A lying gas vessel, about 6.5 kg with its oil, hangs beside an upright steel partition. Design the plate that links the two. One per unit, 400 a year.

Datum: the first of two M6 bolts through the partition, in mm. The second bolt is 72 further along, at the same height.

- **Partition:** its top edge is 10 above the bolts.
- **Vessel:** its axis runs parallel to the partition, 62.5 out from its face and 88 above the bolts. Two curved stainless pads on its shell, 76.5 in outer radius and 52 wide, take your plate. They are centred at -44.5 and 62.5 along.
- **Gussets:** two 3 mm plates at -31 and 49 run from your plate to the pads, square to both.
- **Below:** a control box, with its top 12 under the bolts.

The cabinet travels by truck, with bumps of 4 g.

In a 4 g bump the vessel pulls down with 6.5 × 4 × 9.81 = 255 N, 62.5 mm out from the partition. It tries to swing the plate off the wall about its lower edge. That edge is therefore set 10 mm below the bolts, 2 mm clear of the control box. The bolts then share 255 × 62.5 / 10 = 1.6 kN, most of it on the first, which lies nearer to the middle between the pads.

The plate is a flat rectangle, 168 × 50 mm and 3 mm thick. Its length covers both pads with a few millimetres over at each end for welding. Its top edge is 39.9 mm above the bolts, where its outer face just meets the curve of the pads: 88 − √(76.5² − 59.5²).

Two 7 mm holes clear the M6 bolts. Across them, even without help from the gussets, bending gives 255 × 61 × 6 / (154 × 3²) = 67 MPa.

It is cut by laser and needs no bend. 304 stainless welds to the pads without a change of material.

The model, in CadQuery:

```python
"""Separator hanger.

x runs along the partition, and the brief's datum, the first bolt, lies at x = 36.
y points up from the bolts, and z out from the partition's face.
"""

from math import sqrt
import cadquery as cq

PARTITION_X = 89
PARTITION_T = 3
VESSEL_D = 148
SEPARATOR_X = 154.5
SEPARATOR_Z = 430
HANGER_Y, HANGER_BOLT_YS, HANGER_BOLT_Z, HANGER_T = (-38, 130), (36, 108), 342, 3
PAD_T = 2.5
PAD_R = VESSEL_D / 2 + PAD_T

HANGER_X = PARTITION_X + PARTITION_T
HANGER_TOP = SEPARATOR_Z - sqrt(PAD_R**2 - (SEPARATOR_X - HANGER_X - HANGER_T) ** 2)

result = (
    cq.Workplane("XY")
    .moveTo(HANGER_Y[0], -10)
    .lineTo(HANGER_Y[1], -10)
    .lineTo(HANGER_Y[1], HANGER_TOP - HANGER_BOLT_Z)
    .lineTo(HANGER_Y[0], HANGER_TOP - HANGER_BOLT_Z)
    .close()
    .extrude(HANGER_T)
    .cut(
        cq.Workplane("XY")
        .pushPoints([(y, 0) for y in HANGER_BOLT_YS])
        .circle(7 / 2)
        .extrude(HANGER_T)
    )
)
```
